- Job: the work surface of a welding table, 4000 x 2000. It carries 8,000 kg spread over it.
- Accessories: bolts with a 28 mm shank grip exactly 25 mm of plate. Their holes are 28 mm on a 100 grid, the first 50 from each edge. Balls near the bolt's end spread behind the plate and pull against the back edge of the hole.
- Below, measured from the middle: walls 25 thick flush with all four edges; ribs 15 thick at x = 0, ±500, ±1000 and ±1500, and at y = 0 and ±500. All are joined to this part for good and must act with it as one beam.
- Fitters set parts square by eye, in steps of 100.
- Hot spatter, hammering and grinding dust; the surface needs at least 400 HV. Hands and cables run over the edges.
- 150 a year.

The bolts fix the thickness, and the load hardly matters. Between ribs 485 apart, a strip under 0.0098 MPa sees under 4 MPa, even across a row of holes.

S355 plate welds readily to walls and ribs. It is plasma cut oversize, welded on, stress relieved, and only then milled to 25 and drilled, because welding would shift finished holes, and its stresses, let go in the heat of nitriding, would warp a finished top. Nitriding the finished body gives the hard surface.

Each of the 800 bores has a 3 mm chamfer at the back, where the balls bear, and 2 mm at the mouth. That leaves 20 mm of straight bore to locate the shank.

Engraved lines run both ways every 100, midway between bores, so no hole interrupts them. They are vees 1.5 wide and 0.75 deep. The top edges are rounded to R3 and the upright corners to R6 for hands and cables. The R3 is carried round the R6, because straight roundings that met in a mitre there would leave a sharp edge at each of the four top corners, 107° at its middle. All of it is cut before the body is nitrided.

The model, in build123d:

```python
"""Top plate."""

from build123d import *

LENGTH = 4000
WIDTH = 2000
PLATE = 25  # top and walls, the grip of a clamping bolt
EDGE_R, CORNER_R = 3, 6  # top edges, upright corners; the top edges' rounding runs on round the corners
BORE = 28
GRID = 100
MOUTH = 2
BACK_CHAMFER = 3  # the clamping bolt's balls bear on it
LINE_W = 1.5  # engraved lines, midway between the rows of bores
LINE_DEPTH = LINE_W / 2  # a vee of 90 degrees


def stations(length, pitch):
    """Places one pitch apart about the middle, the outer ones a pitch in from the ends."""
    return [-length / 2 + pitch * i for i in range(1, length // pitch)]


VEE = [(-LINE_W / 2, 0), (0, -LINE_DEPTH), (LINE_W / 2, 0)]


def bore_shape():
    """A bore with both its chamfers; z = 0 is the plate's inner face."""
    r = BORE / 2
    with BuildPart() as bore:
        with BuildSketch(Plane.XZ):
            Polygon((0, 0), (r + BACK_CHAMFER, 0), (r, BACK_CHAMFER), (r, PLATE - MOUTH),
                    (r + MOUTH, PLATE), (0, PLATE), align=None)
        revolve(axis=Axis.Z)
    return bore.part


bore = bore_shape()
with BuildPart() as top:
    with BuildSketch():
        RectangleRounded(LENGTH, WIDTH, CORNER_R)
    extrude(amount=PLATE)
    fillet(top.edges().group_by(Axis.Z)[-1], EDGE_R)
    for plane, across, along in ((Plane.XZ, LENGTH, WIDTH), (Plane.YZ, WIDTH, LENGTH)):
        with BuildSketch(plane):  # grid lines
            with Locations([(at, PLATE) for at in stations(across, GRID)]):
                Polygon(*VEE, align=None)
        extrude(amount=along / 2, both=True, mode=Mode.SUBTRACT)
    with GridLocations(GRID, GRID, LENGTH // GRID, WIDTH // GRID):
        add(bore, mode=Mode.SUBTRACT)

result = top.part
```
